This part sits on a humanoid's waist-turning drive and carries the whole upper body through a universal joint. Datum: the joint's centre; x forward, z up.

Below is the drive's output flange, its face at z = -40: 66 mm across, four M6 threads on a 52 mm circle, and a 13 mm cable hole in the middle from which a cable must leave to the rear. The drive's fixed housing starts at z = -42. The joint's cross is 36 mm wide along y and pitches on 8 mm pins along y, in bushes of 10 mm outside with 0.9 mm flanges on the cross's side. Two push rods hold the body up. Their M8 ball studs screw in along y at x = 45, z = 0, with shoulders at y = ±82 and ball centres at ±98. Each pushes or pulls up to 1.8 kN vertically, and in a full bow 1.5 kN fore and aft as well. The body pitches from -15 to 40 degrees and rolls 20 each way. Indoors, 60 a year.

All the load comes in at z = 0 and leaves through the flange 40 mm lower, so I make one piece: a plate with four uprights, milled from 7075-T6 and anodised. 

The plate is 11 mm thick, with a 1 mm recess that centres it on the flange; its underside clears the fixed housing by 1 mm. The M6 heads are sunk. A 10 mm slot leads the cable out to the rear.

The fork's cheeks are 8 mm thick and 38 mm apart, which leaves 1 mm each side of the cross for the bush flanges.

The rods' lugs are 12 mm thick and 18 mm wide. The ball stands 22 mm from the lug's middle, so 1.8 kN bends it by 40 N m: 40 000 / (18 × 12² / 6) = 93 MPa. In a full bow the fore-and-aft force adds 1500 × 30 / (12 × 18² / 6) = 69 MPa and twists the lug with about 55 MPa of shear; together that is still well below the alloy's yield. The plate widens from the lugs toward the flange.

The part in CadQuery (millimetres):

```python
"""Waist base. On the yaw unit's output: the fork for the cross and the two lugs on which the rods stand."""

import math
import cadquery as cq

HIP_Z = 855
WAIST_Z = 1046
SLIP = 0.04
OUT_PILOT = 1

# The yaw unit, 100 mm
RING = 8  # thickness of the frame that holds the case
DISC = 10  # thickness of the frame on the output
MOUNT_Z = 68
OUT_D = 66
OUT_PCD = 52
OUT_COUNT = 4
OUT_SCREW = 6
CLEAR = 6.6  # ISO 273
COUNTERBORE = 11
TUBE_BORE = 13
WIRE_SLOT = 10
CABLE = 35

# The crank units, 72 mm
CRANK_MOUNT_Z = 62
CRANK_DISC = 8

SPINE_PLATE_T = 12
DECK_Z = 75  # underside of the pelvis deck above the hips
WAIST_BASE_Z = HIP_Z + DECK_Z + RING + MOUNT_Z - WAIST_Z
CROSS_W = 36
BUSH_D = 10
CHEEK = 8
STUD_REACH = 16
JOINT_THREAD = 8
CRANK = 45
WAIST_BALL_Y = SPINE_PLATE_T + CRANK_MOUNT_Z + CRANK_DISC + STUD_REACH

lug, fork, top = WAIST_BALL_Y - STUD_REACH, CROSS_W / 2 + 1, WAIST_BASE_Z + DISC
bottom = WAIST_BASE_Z - OUT_PILOT


def upright(x, r, y, thickness):
    """A round-topped plate on the base and its mirror image, from y outward."""
    return (
        cq.Workplane("XZ", origin=(0, -y, 0))
        .moveTo(x - r, top)
        .lineTo(x - r, 0)
        .threePointArc((x, r), (x + r, 0))
        .lineTo(x + r, top)
        .close()
        .extrude(thickness)
        .mirror("XZ", union=True)
    )


# Plate: a round end whose tangents run out to the lugs
end_x, end_r = -3, 42
dx = CRANK - 9 - end_x
angle = math.atan2(lug, dx) + math.acos(end_r / math.hypot(dx, lug))
tangent_x, tangent_y = end_x + end_r * math.cos(angle), end_r * math.sin(angle)

base = (
    cq.Workplane("XY", origin=(0, 0, bottom))
    .moveTo(CRANK - 9, -lug)
    .lineTo(CRANK + 9, -lug)
    .lineTo(CRANK + 9, lug)
    .lineTo(CRANK - 9, lug)
    .lineTo(tangent_x, tangent_y)
    .threePointArc((end_x - end_r, 0), (tangent_x, -tangent_y))
    .close()
    .extrude(top - bottom)
)

# Fork and lugs
base = base.union(upright(0, 12, fork, CHEEK)).union(upright(CRANK, 9, lug - 12, 12))

# Pilot recess, cable hole, bolt circle and cable slot for the unit's output
base = base.cut(cq.Workplane("XY", origin=(0, 0, bottom)).circle((OUT_D + SLIP) / 2).extrude(OUT_PILOT))
base = base.cut(cq.Workplane("XY", origin=(0, 0, bottom)).circle((TUBE_BORE + 1.5) / 2).extrude(top - bottom))
base = (
    base.copyWorkplane(cq.Workplane("XY", origin=(0, 0, top)))
    .polarArray(OUT_PCD / 2, 180 / OUT_COUNT, 360, OUT_COUNT)
    .cboreHole(CLEAR, COUNTERBORE, OUT_SCREW + 0.2)
)
base = base.cut(
    cq.Workplane("XY", origin=(0, 0, bottom))
    .center(-CABLE / 2, 0)
    .slot2D(CABLE + WIRE_SLOT, WIRE_SLOT)
    .extrude(top - bottom)
)

# Bores for the cross's bushes and the rods' joints
base = base.cut(cq.Workplane("XZ").circle(BUSH_D / 2).extrude(lug, both=True))
base = base.cut(cq.Workplane("XZ").center(CRANK, 0).circle(JOINT_THREAD / 2).extrude(lug, both=True))

result = base
```
